Two aluminium uprights, 40 square, stand behind a vacuum chamber. A bridge across their tops must hold the duct that carries the chamber.

Datum: midway between the uprights' axes, on their top faces; x across, y rearward, mm.

- Uprights: one M8 thread each at (±140, 0).
- Duct: hangs from two M8 screws at (±52, 34), put in from above; 3.2 kN downward in all.
- A loose hand bar, 16 across with a ball of 40 on top, is to hang upright at (-144, 32) and lift out by hand.
- The duct's fixing needs a flat underside.
- Indoor use, in plain sight.
- 30 pieces a year.

Everything lies in one plane, so a flat plate cut by laser is enough: 320 x 68 x 10, in 304, which needs no paint where the bar's ball rubs.

Each duct screw carries 1.6 kN, 88 from the upright's screw: 141 N m. Through the 9 mm hole 59 of width remains, with a section modulus of 983 mm³, so the stress is 143 MPa against a yield of about 205. At 8 thick it would be 224 MPa and the plate would bend.

The load hangs 14 behind the uprights' rear faces and tries to tip the plate. The plate therefore covers the full 40 of each upright, and its screws, 20 in front of that edge, hold it down with about 1.1 kN each.

The bar hangs in a 16.5 hole. It lies beside the upright's screw, where little of the bending is left.

CAD program (FreeCAD, mm):

```python
"""Hanger plate. Lies across the tall uprights, and carries the duct with the overhung chamber: 3.2 kN with the full payload."""

import FreeCAD as App
import Part
from FreeCAD import Vector

SIDES = (-1, 1)
CLEAR = {3: 3.4, 4: 4.5, 5: 5.5, 6: 6.6, 8: 9, 10: 11}
PROFILE = 40
HALF = PROFILE / 2
MAST_X = 140
MAST_Y = 468
TOMMY_AT = (-144, 500)
TOMMY_SOCKET = (16.5, 30)
HANGER_T, HANGER_W = 10, 68
SADDLE_Y = 502
SADDLE_SCREWS = 104


def pair_of(pitch, y=0):
    return [Vector(side * pitch / 2, y, 0) for side in SIDES]


plate = Part.makeBox(2 * MAST_X + PROFILE, HANGER_W, HANGER_T, Vector(-MAST_X - HALF, -HALF, 0))
corners = [e for e in plate.Edges if e.BoundBox.ZLength > HANGER_T / 2]
plate = plate.makeFillet(4, corners)

holes = [
    Part.makeCylinder(CLEAR[8] / 2, HANGER_T, place)
    for place in pair_of(2 * MAST_X) + pair_of(SADDLE_SCREWS, SADDLE_Y - MAST_Y)
]
holes.append(Part.makeCylinder(TOMMY_SOCKET[0] / 2, HANGER_T, Vector(TOMMY_AT[0], TOMMY_AT[1] - MAST_Y, 0)))

result = plate.cut(holes)
Part.show(result)
```
